A plastic paddle wheel on a pool robot needs an end piece that joins it to a removable 5.97 mm shaft or pin and carries up to 0.32 N m; with two wheels of two ends each, 12,000 are needed a year. Measured from the wheel's end face, the wheel has a pocket 17 mm across and 11.3 mm deep, open sideways between its eight blades, and then a reamed 10 mm seat from 13.4 to 28 mm deep. On the other side the flange of a plain bush, 12 mm across, faces the wheel at 8.8 mm when it is centred, and the wheel should have about 1.5 mm of end float in all, in chlorinated water.

The torque is small enough for a press fit, which needs no thread or pin in the plastic. The hub's 10.1 mm spigot enters the 10 mm seat for about 10.6 mm. At 0.32 N m the joint carries 320 / 5.05 = 63 N over some 336 mm², or 0.2 N/mm².

A body 16.8 mm across fills the pocket, and a 21.5 mm flange stops on the blades' ends, which sets the depth. Beyond it a 10 mm collar reaches 8.1 mm out and runs against the bush. That leaves 0.7 mm at each end of the wheel, the float asked for.

The 6 mm bore is blind, so shaft and pin stop on its floor without measuring. An M3 set screw 4.5 mm inside the end face holds them, and a key reaches it between two blades. Everything but the spigot's knurl and that screw's hole is round, so the hub is turned from bar; 316 resists chlorinated water.

The model, in CadQuery:

```python
"""Wheel hub. Its knurled spigot is pressed into the wheel's core; the collar runs against the bush's flange."""

import math
import cadquery as cq

CORE_SEAT = 10
HUB_D, HUB_L, HUB_FLANGE_D, HUB_FLANGE_T, COLLAR_D, COLLAR_Z = 16.8, 11, 21.5, 2.5, 10, 8.1  # leaves the wheel 1.5 of end float
HUB_EDGE = 0.4
SPIGOT_D, SPIGOT_Z, HUB_BORE_Z, SET_SCREW_Z = CORE_SEAT + 0.1, -25, -11, -4.5
SHAFT_BORE = 6


def tan(angle):
    return math.tan(math.radians(angle))


def half_section(*points):
    """A closed outline of (radius, height) points, to revolve about z."""
    return cq.Workplane("XZ").polyline(points).close()


HUB_CONE_Z = -HUB_L - (HUB_D - SPIGOT_D) / 2 / tan(59)

r, edge = SHAFT_BORE / 2, HUB_EDGE
hub = half_section(
    (0, SPIGOT_Z), (SPIGOT_D / 2 - 0.5, SPIGOT_Z), (SPIGOT_D / 2, SPIGOT_Z + 1), (SPIGOT_D / 2, HUB_CONE_Z), (HUB_D / 2, -HUB_L), (HUB_D / 2, 0),
    (HUB_FLANGE_D / 2, 0), (HUB_FLANGE_D / 2, HUB_FLANGE_T - edge), (HUB_FLANGE_D / 2 - edge, HUB_FLANGE_T), (COLLAR_D / 2, HUB_FLANGE_T),
    (COLLAR_D / 2, COLLAR_Z - edge), (COLLAR_D / 2 - edge, COLLAR_Z), (r + edge, COLLAR_Z), (r, COLLAR_Z - edge), (r, HUB_BORE_Z), (0, HUB_BORE_Z - r / tan(70)),
).revolve(360, (0, 0, 0), (0, 1, 0))
set_screw = cq.Workplane("YZ", origin=(0, 0, SET_SCREW_Z)).circle(3 / 2).extrude(HUB_D)  # M3

result = hub.cut(set_screw)
```
